In the striking train of a clock, this wheel drives the next arbor nine times as fast as its own. The mating pinion is steel: module 0.6, 9 teeth, 8 mm long, its profile shifted outward by 0.4 of the module. The two axes are 27.0 mm apart.

The wheel is pressed on a collet with a 5.03 mm seat, 2.7 mm long. Its arbor makes one turn for each stroke of the bell, about one a second, and is then stopped dead by a cam. The train delivers 14 N mm to the arbor at most. Bearings are wood with brass bushes, so expect the axes to wander a little with the seasons. Twelve a year.

Nine times nine gives 81 teeth, and 0.6 x 90/2 is indeed 27.0 mm. Because the pinion is shifted outward by 0.4, I shift the wheel inward by 0.4, which keeps that distance. I also thin the teeth by 0.14 mm, so the mesh doesn't bind if the axes creep together.

The load at the teeth is 14/24.3 = 0.6 N. Brass 1.5 mm thick is ample, and runs well on a steel pinion. The teeth are hobbed.

Every strike ends in a sudden stop, so the wheel should be light. I cut four windows between 6 and 19 mm radius. That leaves four spokes 3.5 wide, and a rim 4.3 mm deep under the teeth that stays round while they are cut. The 5.00 bore grips the collet's seat by 0.03.

CAD program (build123d, mm):

```python
"""Locking wheel."""

import functools
import math
from collections import namedtuple
from build123d import *

Gear = namedtuple("Gear", "module teeth width shift backlash helix", defaults=[0, 0.1, 0])
RIGHT = (1, 0, 0)
BACK = (0, 1, 0)
UP = (0, 0, 1)
ON_FLOOR = (Align.CENTER, Align.CENTER, Align.MIN)
MIDDLE = [(0, 0)]


def polar(radius, angle, centre=(0, 0)):
    return centre[0] + radius * math.cos(math.radians(angle)), centre[1] + radius * math.sin(math.radians(angle))


def pitch_radius(gear):
    return gear.module * gear.teeth / 2 / math.cos(math.radians(gear.helix))


def tip_radius(gear):
    return pitch_radius(gear) + gear.module * (1 + gear.shift)


TRAIN_WHEEL, LOCKING_WHEEL, WARNING_WHEEL = (Gear(0.6, teeth, 1.5, -0.4, 0.14) for teeth in (108, 81, 63))
COLLET_SEAT = 5


@functools.cache
def toothed(gear):
    """Involute teeth of 20 degrees, the first on +x."""
    pitch = pitch_radius(gear)
    pressure = math.atan(math.tan(math.radians(20)) / math.cos(math.radians(gear.helix)))
    base, tip, root = pitch * math.cos(pressure), tip_radius(gear), pitch - gear.module * (1.25 - gear.shift)
    thickness = math.pi * pitch / gear.teeth + 2 * gear.shift * gear.module * math.tan(pressure) - gear.backlash
    foot = max(base, root)

    def half(radius):
        angle = math.acos(min(base / radius, 1))
        return math.degrees(thickness / 2 / pitch + math.tan(pressure) - pressure - math.tan(angle) + angle)

    edges, step = [], 360 / gear.teeth
    for k in range(gear.teeth):
        rise, fall = ([polar(r, k * step + side * half(r)) for r in (root, foot, (foot + tip) / 2, tip)] for side in (-1, 1))
        edges += [Edge.make_three_point_arc(*rise[1:]), Edge.make_line(rise[3], fall[3]), Edge.make_three_point_arc(*fall[:0:-1]),
                  Edge.make_line(fall[0], polar(root, (k + 1) * step - half(root)))]
        if foot > root:
            edges += [Edge.make_line(*rise[:2]), Edge.make_line(*fall[1::-1])]
    face = Face(Wire(edges))
    return face if face.normal_at().Z > 0 else -face


def crossings(hub, rim, spoke, count=4):
    """The windows between a wheel's spokes."""
    with BuildSketch() as sketch:
        Circle(rim)
        Circle(hub, mode=Mode.SUBTRACT)
        with PolarLocations(rim / 2 + 1, count):
            Rectangle(rim + 2, spoke, mode=Mode.SUBTRACT)
        fillet(sketch.vertices(), min(hub / 5, 4))
    return sketch.sketch


def prism(sketches, axis, ends, mode=Mode.ADD):
    """Outlines in (y, z), (x, z) or (x, y), drawn out along the third axis."""
    plane, way = {"x": (Plane.YZ, RIGHT), "y": (Plane.XZ, BACK), "z": (Plane.XY, UP)}[axis]
    faces = [face for sketch in (sketches if isinstance(sketches, list) else [sketches]) for face in sketch.faces()]
    extrude([face.moved(Pos(Vector(way) * ends[0]) * plane.location) for face in faces], ends[1] - ends[0], dir=way, mode=mode)


def pocket(sketches, axis, ends):
    prism(sketches, axis, ends, Mode.SUBTRACT)


def holes(points, way, d, depth):
    with Locations(*[Plane(point, z_dir=way).location for point in points]):
        Cylinder(d / 2, depth, align=ON_FLOOR, mode=Mode.SUBTRACT)


def wheel(gear, bore, windows=None, *drilled):
    with BuildPart() as part:
        prism(toothed(gear), "z", (0, gear.width))
        if windows:
            pocket(crossings(*windows), "z", (0, gear.width))
        for d, points in [(bore, MIDDLE), *drilled]:
            holes([(*p, 0) for p in points], UP, d, gear.width)
    return part.part


result = wheel(LOCKING_WHEEL, COLLET_SEAT, (6, 19, 3.5))
```
